A phase pole of a circuit breaker stays closed only while this lever blocks a pawl. It turns on a 2 mm main pin, the datum, beside a carrier that swings 17 degrees to on. The pawl's tail, 2.1 to 4.1 mm right of the middle, latches 3.5 in front and 6.8 below with the carrier open, and at on presses straight at the pin with 4.4 N. The carrier's post has its underside 6 above, and a 2.8 mm spring pushes backward 9 above. At on, a live bimetal's top lies 10.8 above and 17 behind and lifts 2.1 mm; a 5.5 mm striker head lies 6.6 below and 15.5 behind and rises 3 mm, centred under the 1.5 mm thick contact arm. Either must free the pawl. The trip must then pass both ways to poles at 18 mm pitch by 1.5 mm steel pins, through 6.5 mm ports 8.5 in front and 4.5 above, without loading the bimetal beforehand. Phases differ by 400 V. Plan for 600,000 a year.

Two releases and two neighbours must be able to turn one small lever that a weak spring returns. It is moulded in glass-filled PBT, which insulates the phases and keeps its size in damp air, as the latch's small overlap needs.

The nose ends 7.6 mm from the pin and overlaps the pawl by 0.55 mm, so 0.55 / 7.6 = 4 degrees of turn free it. The pawl pushes straight at the pin, so it adds only friction to the spring's force. A lug under the carrier's post stops the return and so sets the overlap.

The feeler stands 0.7 mm above the bimetal. Four degrees at 17 mm are 1.2 mm, which together take 1.9 of the 2.1 mm of lift. The anvil has the same 0.7 mm gap over the striker, to one side of the arm.

Trip pins press into 1.485 mm holes, at 10.5 mm radius to the right and 8.7 to the left, so pins from adjoining poles pass each other. They meet paddles set 4 degrees back, so the bimetal first moves its own latch alone.

The part in CadQuery (millimetres):

```python
"""Latch. Nose for the pawl, a lug under the carrier's post, a socket for its couplers with a paddle for its neighbours', anvil over the striker, feeler over the bimetal."""

import cadquery as cq
from math import acos, atan2, cos, degrees, dist, radians, sin, tan

PITCH = 18
HALF = PITCH / 2
DRAFT = 0.5
FLOOR = 7.6
PLAY = 0.15
PIN_D = 2
PIN_BOSS = 4.8
TIGHT = 0.015
AXLE = (61, 32.5)
SWING = 80
CRANK_R, CRANK_ANGLE = 3.8, 35
PIVOT = (49.5, 51.5)
PAWL_PIN, LINK_EYE = (9.9, -3.5), (7.6, -6.7)
PLATE_X, LEVER_X = (-4.6, -2.1), (2.1, 4.1)
OVERLAP = 0.55
TAIL = 7.2
FIT, AXLE_FIT, LINK_FLEX = 0.1, 0.04, 0.05  # play of the five running bores and of the axle's seats; what the loaded link gives
RESET = 9  # at off the link draws the pawl this far back from the latch: twice what the bores' play takes
ARM_T = 1.5
TRIP_GAP = 0.7
SPRING_U, SPRING_Z = (-2.5, 5), 9
LATCH_SPRING_U, LATCH_PEG_X = (-2, 5.5), (2.9, 4.9)
POST_FRONT, POST_LOW, FEELER_U, FEELER_R = 6.8, 6, -17, 1.05
COUPLER_D, COUPLER_X, COUPLER_ANGLE, COUPLER_R = 1.5, (0.8, 12.8), 20.5, {1: 10.5, -1: 8.7}  # COUPLER_R: to the right, to the left
LAG, NEUTRAL_LAG = 4, 9  # a latch turns so far before it takes its neighbour along: a bimetal has only its own to move, and the neutral's goes last
RUNNER_T = 1
FOOT_Z = 62.8
BIMETAL_T = 0.5
BIMETAL_ROOT = (4.8, FOOT_Z - RUNNER_T / 2 - BIMETAL_T)
STRIKER_TOP = 44.9


def turn(point, angle, about=(0, 0)):
    """A point given from `about`, turned round it."""
    c, s = cos(radians(angle)), sin(radians(angle))
    return (about[0] + point[0] * c - point[1] * s, about[1] + point[0] * s + point[1] * c)


def heading(a, b):
    return degrees(atan2(b[1] - a[1], b[0] - a[0]))


def corner(a, b, from_a, from_b):
    """The point at these distances from a and b, left of the way from a to b."""
    d = dist(a, b)
    return turn((from_a, 0), heading(a, b) + degrees(acos((from_a**2 + d**2 - from_b**2) / (2 * from_a * d))), a)


def main(point):
    return turn(point, 0, PIVOT)


def box(u0, u1, z0, z1):
    return [(u0, z0), (u1, z0), (u1, z1), (u0, z1)]


CRANK, CRANK_ON = (turn((CRANK_R, 0), CRANK_ANGLE + a, AXLE) for a in (0, SWING))
EYE = turn((LINK_EYE[0] - PAWL_PIN[0], LINK_EYE[1] - PAWL_PIN[1]), RESET, main(PAWL_PIN))
LINK_L = dist(CRANK, EYE)
LOST = (5 * FIT + AXLE_FIT) / 2 + LINK_FLEX  # when on, the springs take up all play; the trip gaps count from there
CLOSE = heading(PIVOT, corner(PIVOT, CRANK_ON, dist((0, 0), LINK_EYE), LINK_L - LOST)) - heading((0, 0), LINK_EYE)
FEELER = turn((FEELER_U, BIMETAL_ROOT[1] + BIMETAL_T + TRIP_GAP + FEELER_R - PIVOT[1]), -CLOSE)
NOSE_R = (dist((0, 0), PAWL_PIN) ** 2 - TAIL**2) ** 0.5  # the pawl's tail presses straight at the main pin
NOSE_ANGLE = heading((0, 0), corner(PAWL_PIN, (0, 0), TAIL, NOSE_R))


def side(x=0):
    """The plane of the side outlines at x."""
    return cq.Plane(origin=(x, 0, 0), xDir=(0, -1, 0), normal=(-1, 0, 0))


def block(outline, x0, x1):
    """A side outline extruded from x0 to x1."""
    return cq.Workplane(side(x0)).polyline(outline).close().extrude(x0 - x1)


def prism(outline, x0, x1, draft=DRAFT):
    """A side outline extruded from x0 to x1, narrowing by the draft."""
    wire = cq.Wire.makePolygon([cq.Vector(*p) for p in outline], close=True)
    end = wire.offset2D(-abs(x1 - x0) * tan(radians(draft)), "intersection")[0]
    return cq.Workplane(obj=cq.Solid.makeLoft([wire.moved(side(x0).location), end.moved(side(x1).location)], True))


def post(centre, radius, x0, x1):
    return cq.Workplane(side(x0)).moveTo(*centre).circle(radius).extrude(x0 - x1)


def bore(centre, diameter, x0=-HALF, x1=HALF):
    return post(centre, diameter / 2, x0, x1)


neutral = False

seat, pad = SPRING_U[0], LATCH_SPRING_U[0]
paddle = [turn(p, COUPLER_ANGLE - (NEUTRAL_LAG if neutral else LAG)) for p in box(7.8, 11.2, -COUPLER_D / 2 - 1.2, -COUPLER_D / 2)]
socket = [*paddle[:2], *[turn(p, COUPLER_ANGLE) for p in ((12.1, -1), (12.1, 1.55), (7.1, 1.55), (7.1, -1))]]
anvil = [turn((u, STRIKER_TOP + TRIP_GAP - PIVOT[1] + z), -CLOSE) for u, z in box(-15.8, -14, 0, 1.8)]
feeler = [(-9.8, 12), (FEELER[0] + 0.8, FEELER[1] + 0.4), (FEELER[0] - 0.8, FEELER[1] - 0.4), (-11.4, 10.2)]

part = (
    post((0, 0), 2.4, LEVER_X[0], PIN_BOSS - 0.2)
    .union(post((0, 0), 2.4, LEVER_X[0], ARM_T / 2 + PLAY))
    .union(block([turn(p, NOSE_ANGLE) for p in ((0, -2), (NOSE_R - 0.04, -1.2), (NOSE_R - 0.04, OVERLAP), (0, 1.2))], *LEVER_X))
    .union(block([(0, 0), (seat, 6), (seat, 11.3), *([(-5, 11.3)] if neutral else feeler), (-5, 8), (-2, 0)], *LEVER_X))
)
for front, half in ((pad, 1.6), (pad + 1.3, 0.45)):  # the spring's pad and peg
    part = part.union(block(box(seat - 1, front, SPRING_Z - half, SPRING_Z + half), *LATCH_PEG_X))
part = part.union(block([(0, -1.2), paddle[0], (8, 3.5), (POST_FRONT, POST_LOW), (5.4, POST_LOW), (5, 3.5), (0, 1.5)], *LEVER_X))
for way in (-1, 1):
    part = part.union(prism(socket, LATCH_PEG_X[0], way * PLATE_X[0]))
    part = part.union(prism(paddle, LATCH_PEG_X[0], way * (FLOOR - 0.4)))
if not neutral:
    part = (
        part.union(block([anvil[3], anvil[0], anvil[1], (0, -1.8), (0, 1.8), anvil[2]], *LEVER_X))
        .union(block(anvil, LEVER_X[0], ARM_T / 2 + 0.35))
        .union(post(FEELER, FEELER_R, -0.9, LEVER_X[1]))
    )
part = part.cut(bore((0, 0), PIN_D + FIT))
for way, radius in COUPLER_R.items():
    part = part.cut(bore(turn((radius, 0), COUPLER_ANGLE), COUPLER_D - TIGHT, way * COUPLER_X[0], way * HALF))

result = part
```
